This part closes the top of a drone's outer-rotor motor and joins the magnet ring, the shaft and the propeller. Take the ring's top edge as height 0: the ring is glued on and is 122 mm across with a 118 mm bore, its magnets end 6 mm below, and the coils reach up to 2.5 mm below, from a radius of 41 mm out to 53 mm. The 15 mm shaft has a collar 21 mm across and 3 mm thick, and the upper bearing's inner ring, 20.4 mm across, lies 7 mm below. A flat cover and the propeller hub sit at height 8.5 on four M5 screws at ±11.5 mm; two bolt heads, 13 mm across, hang down to 4.5 at a radius of 40 mm. Torque peaks at 17 N m, thrust at 343 N and speed at 3,100 rpm. The coils need cooling air. We make 2,000 a year.

Thrust should go straight from propeller to shaft, so I put a solid hub 44 mm across in the middle, with 12.5 mm of M5 thread. A recess takes the shaft's collar, and a nose reaches down to the bearing's inner ring.

Besides the ring's own weight, only torque has to reach the rim. Six spokes, 9 x 4 mm, do that: 17 N m over six at 50 mm radius is 57 N each, and over the 25 mm of free spoke about 26 MPa. The windows between them let air through, and twelve vanes, 4.5 mm high, throw it out under the cover. Two spokes lie under the bolt heads with 0.5 mm to spare, and keep a loose bolt from the coils.

A 4 mm spigot centres the magnet ring. It stands outside the coils and ends above the magnets. The piece is milled from 6061-T6 plate, spigot and windows from below, vanes from above.

The part in build123d (millimetres):

```python
"""Rotor cap. The bell's spoked top. Its vanes throw the cooling air out under the cover. z = 80 is the magnet ring's top edge, the brief's height 0."""

import math
from collections import namedtuple
from build123d import *

DOWN = (0, 0, -1)
SIDES = (1, -1)
PITCH = {3: 0.5, 4: 0.7, 5: 0.8, 6: 1.0, 8: 1.25}  # ISO metric coarse
LEAD_IN = 0.5
Drill = namedtuple("Drill", "at along d depth thread sink reamed", defaults=(0, 0, False))  # with a thread length, d is the thread's size


def tan(degrees):
    return math.tan(math.radians(degrees))


def four(x, y):
    return [(i * x, j * y) for i in SIDES for j in SIDES]


SHAFT_D = 15
BEARING_W = 9
BEARING_RING = 20.4
BEARINGS_Z = (42, 64)
BASE_TOP = BEARINGS_Z[1] + BEARING_W
BELL_D = 122
BELL_BORE = 118
CAP_Z, CAP_T, CAP_SPIGOT, VANE_H, VANES, SPOKES, CAP_HUB = 80, 4, 4, 4.5, 12, 6, 44
CAP_TOP = CAP_Z + CAP_T + VANE_H
COLLAR_D = 21
COLLAR_T = 3
HUB_SCREWS = four(11.5, 11.5)


def facing(at, z_dir, x_dir=None):
    return Location(Plane(origin=at, z_dir=z_dir, x_dir=x_dir))


def drilled(holes):
    """Takes drilled, tapped and countersunk holes out of the part that is being built."""
    tools = []
    for h in holes:
        r = (h.d - PITCH[h.d] if h.thread else h.d) / 2
        side = [(r, h.depth), (0, h.depth + r * tan(31))]
        if h.thread:
            side = [(h.d / 2, h.thread), (r, h.thread), *side] if h.thread < h.depth else [(h.d / 2, h.depth), (0, h.depth)]
        mouth = [(h.sink / 2, 0), (h.d / 2, (h.sink - h.d) / 2)] if h.sink else [(h.d / 2, 0)]
        outline = Wire.make_polygon([(x, 0, z) for x, z in [(0, 0), *mouth, *side]])
        tools.append(Solid.revolve(Face(outline), 360, Axis.Z).moved(facing(h.at, h.along)))
    add(tools, mode=Mode.SUBTRACT)


def turned(*outline):
    """A solid of revolution about z, from (radius, height) corners."""
    return Solid.revolve(Face(Wire.make_polygon([(r, 0, z) for r, z in outline])), 360, Axis.Z)


CAP_HOLES = [Drill((x, y, CAP_TOP), DOWN, 5, CAP_TOP - CAP_Z + CAP_SPIGOT + 2, CAP_TOP - CAP_Z + CAP_SPIGOT + 2) for x, y in HUB_SCREWS]

with BuildPart() as cap:
    low, deck_z = CAP_Z - CAP_SPIGOT, CAP_Z + CAP_T
    add(turned((SHAFT_D / 2, BASE_TOP), (BEARING_RING / 2, BASE_TOP), (BEARING_RING / 2, low), (CAP_HUB / 2, low), (CAP_HUB / 2, CAP_Z), (BELL_BORE / 2 - 3, CAP_Z),
               (BELL_BORE / 2 - 3, low), (BELL_BORE / 2 - 0.02, low), (BELL_BORE / 2 - 0.02, CAP_Z), (BELL_D / 2, CAP_Z), (BELL_D / 2, deck_z), (CAP_HUB / 2, deck_z),
               (CAP_HUB / 2, CAP_TOP), (COLLAR_D / 2 + 0.5, CAP_TOP), (COLLAR_D / 2 + 0.5, CAP_TOP - COLLAR_T), (SHAFT_D / 2 + LEAD_IN, CAP_TOP - COLLAR_T),
               (SHAFT_D / 2, CAP_TOP - COLLAR_T - LEAD_IN)))
    with BuildSketch(Plane.XY.offset(deck_z)):
        with PolarLocations(BELL_D / 2 - 5, VANES):
            RectangleRounded(8, 9, 2)
    extrude(amount=VANE_H)
    with BuildSketch(Plane.XY.offset(CAP_Z)) as windows:
        Circle(BELL_D / 2 - 11)
        Circle(CAP_HUB / 2 + 3, mode=Mode.SUBTRACT)
        with PolarLocations(BELL_D / 4, SPOKES):  # a spoke lies under the head of each blade bolt, and keeps it from the coils
            Rectangle(BELL_D / 2, 9, mode=Mode.SUBTRACT)
        fillet(windows.vertices(), 4.5)
    extrude(amount=CAP_T, mode=Mode.SUBTRACT)
    drilled(CAP_HOLES)

result = cap.part
```
